Under the lid of a pump's controller, 300 a year, a plate must carry the electronics and take their heat to one 8 mm steel water tube with no joint indoors. From the pump's axis in x, y: the tube leaves at x = 181, at y = -30 and 62, 11 mm under the lid. The box is 322 mm wide inside, its rear corners cut at 45°. A braking resistor (57 x 65 mm at -12, 59) gives 500 W, about 80 kJ a stop. M8 pump screws pass at (-60, -80), (90, -46), (±45, 104); M4 lid screws sit at (±90, ±90). A 76 mm connector flange with leads lies above the centre, and a 17 mm hexagon heater head at (0, 112). Below hang a supply (M4 at -94 ± 45, 14 ± 72), boards and cable posts; an M4 screw at (-128, -112) holds the earth lead.

The plate spreads heat and is also the controller's frame, so I mill it from 6061, 292 x 273 x 22 mm, with 34 mm chamfers at the rear corners. The tube is bent to a U, with two bends of 24 mm radius, and bedded in epoxy in an 8.3 mm groove, open at the top. One leg passes directly over the resistor.

The groove's floor leaves 7 mm of metal above the electronics. Through it 500 W over 57 x 65 mm drops 500 × 0.007/(167 × 0.0037) = 5.7 K. To reach the tube, half of the heat also comes from each side, up to 32.5 mm through 57 x 22 mm of plate, which drops up to 250 × 0.0325/(2 × 167 × 0.00125) = 19 K more; the epoxy and the tube's wall add to that. Even with no water, about 4 kg of aluminium takes 80 kJ with a rise near 20 K.

A 44 mm hole passes the connector's leads, and an 80 mm relief, 3 mm deep, clears its screw heads. The heater gets a 22 mm hole. The pump screws' heads sink into 15 mm bores 9 mm deep, leaving 13 mm of plate to clamp. Everything hung below has blind threads.

CAD program (FreeCAD, mm):

```python
"""Cooling plate."""

import FreeCAD as App
import Part
from FreeCAD import Vector

PITCH = {3: 0.5, 4: 0.7, 5: 0.8, 6: 1, 8: 1.25, 10: 1.5, 12: 1.5, 9.73: 0.907, 13.16: 1.337}
CLEAR = {3: 3.4, 4: 4.5, 5: 5.5, 6: 6.6, 8: 9}
TAP_DEPTH = {3: 7, 4: 11, 5: 12, 6: 14, 8: 16, 10: 18, 12: 11, 9.73: 10, 13.16: 12}
UP, DOWN = Vector(0, 0, 1), Vector(0, 0, -1)
HEATER_AT = (0, 112)
PUMP_SCREWS = [(-60, -80), (90, -46), (45, 104), (-45, 104)]  # in the gaps between supply and boards
TUBE_D = 8
HEADER_ROOM, HEATER_ROOM, HANGER_SCREWS = 80, 22, [(x, y) for x in (-90, 90) for y in (-90, 90)]
PLATE_X, PLATE_Y, PLATE_T, PLATE_HOLE = (-146, 146), (-145, 128), 22, 44
PLATE_CORNER = 34
DUCT_Y, DUCT_X, DUCT_END, DUCT_BEND, DUCT_W = (-30, 62), -125, 181, 24, TUBE_D + 0.3  # one tube with no joint inside the box
HEAD_BORE, HEAD_DEPTH, HEADER_RELIEF = 15, 9, 3
TIE_POSTS = [(24, -16), (-28, -14), (-25, 120), (25, 120), (-113, -94)]
SUPPLY_AT = (-94, 14)
SUPPLY_SCREWS = [(SUPPLY_AT[0] + x, SUPPLY_AT[1] + y) for x in (-45, 45) for y in (-72, 72)]
BRAKE_AT = (-12, 59)
BRAKE_PITCH = 57
BOND_AT = (-128, -112)
BRAKE_SCREWS = [(BRAKE_AT[0], BRAKE_AT[1] + side * BRAKE_PITCH / 2) for side in (-1, 1)]
DRIVE_AT, DRIVE_BOARD, CONTROL_AT, CONTROL_BOARD = (89, 35), (110, 120), (52, -98), (184, 88)


def board_holes(size, centre=(0, 0)):
    """At the corners; a long board has two more behind its middle plugs."""
    holes = [(i * (size[0] / 2 - 5), size[1] / 2 - 5) for i in (-1, 1)] + [(0, size[1] / 2 - 18.5)] * (size[0] > 150)
    return [(centre[0] + x, centre[1] + j * y) for x, y in holes for j in (-1, 1)]


BOARD_SCREWS = board_holes(DRIVE_BOARD, DRIVE_AT) + board_holes(CONTROL_BOARD, CONTROL_AT)


def drilled(shape, points, d, depth, z=0, direction=UP):
    return shape.cut([Part.makeCylinder(d / 2, depth, Vector(x, y, z), direction) for x, y in points])


def tap_drill(d):
    return round(d - PITCH[d] + 0.001, 1)


def tapped(shape, points, d, z=0, direction=UP):
    depth = TAP_DEPTH[d]
    shape = drilled(shape, points, d, depth, z, direction)
    return drilled(shape, points, tap_drill(d), depth + 2 * PITCH[d], z, direction)


def duct_block(grow):
    """The block within the U of the duct, its sides moved outwards by grow."""
    near, far = DUCT_Y
    block = Part.makeBox(
        DUCT_END - DUCT_X + grow,
        far - near + 2 * grow,
        PLATE_T,
        Vector(DUCT_X - grow, near - grow, PLATE_T / 2 - TUBE_D / 2),
    )
    corners = [e for e in block.Edges if e.BoundBox.ZLength > PLATE_T / 2 and e.CenterOfMass.x < 0]
    return block.makeFillet(DUCT_BEND + grow, corners)


groove = duct_block(DUCT_W / 2).cut(duct_block(-DUCT_W / 2))

outline = Part.makePolygon([
    Vector(PLATE_X[0], PLATE_Y[0], 0),
    Vector(PLATE_X[1], PLATE_Y[0], 0),
    Vector(PLATE_X[1], PLATE_Y[1] - PLATE_CORNER, 0),
    Vector(PLATE_X[1] - PLATE_CORNER, PLATE_Y[1], 0),
    Vector(PLATE_X[0] + PLATE_CORNER, PLATE_Y[1], 0),
    Vector(PLATE_X[0], PLATE_Y[1] - PLATE_CORNER, 0),
    Vector(PLATE_X[0], PLATE_Y[0], 0),
])
part = Part.Face(outline).extrude(Vector(0, 0, PLATE_T))
part = drilled(part, [(0, 0)], PLATE_HOLE, PLATE_T)
part = drilled(part, [(0, 0)], HEADER_ROOM, HEADER_RELIEF, PLATE_T, DOWN)
part = drilled(part, [HEATER_AT], HEATER_ROOM, PLATE_T, PLATE_T, DOWN)
part = part.cut(groove)
part = tapped(part, HANGER_SCREWS, 4, PLATE_T, DOWN)
part = drilled(part, PUMP_SCREWS, CLEAR[8], PLATE_T)
part = drilled(part, PUMP_SCREWS, HEAD_BORE, HEAD_DEPTH)
part = tapped(part, SUPPLY_SCREWS + BRAKE_SCREWS + TIE_POSTS + [BOND_AT], 4)
part = tapped(part, BOARD_SCREWS, 3)

result = part.removeSplitter()
Part.show(result)
```
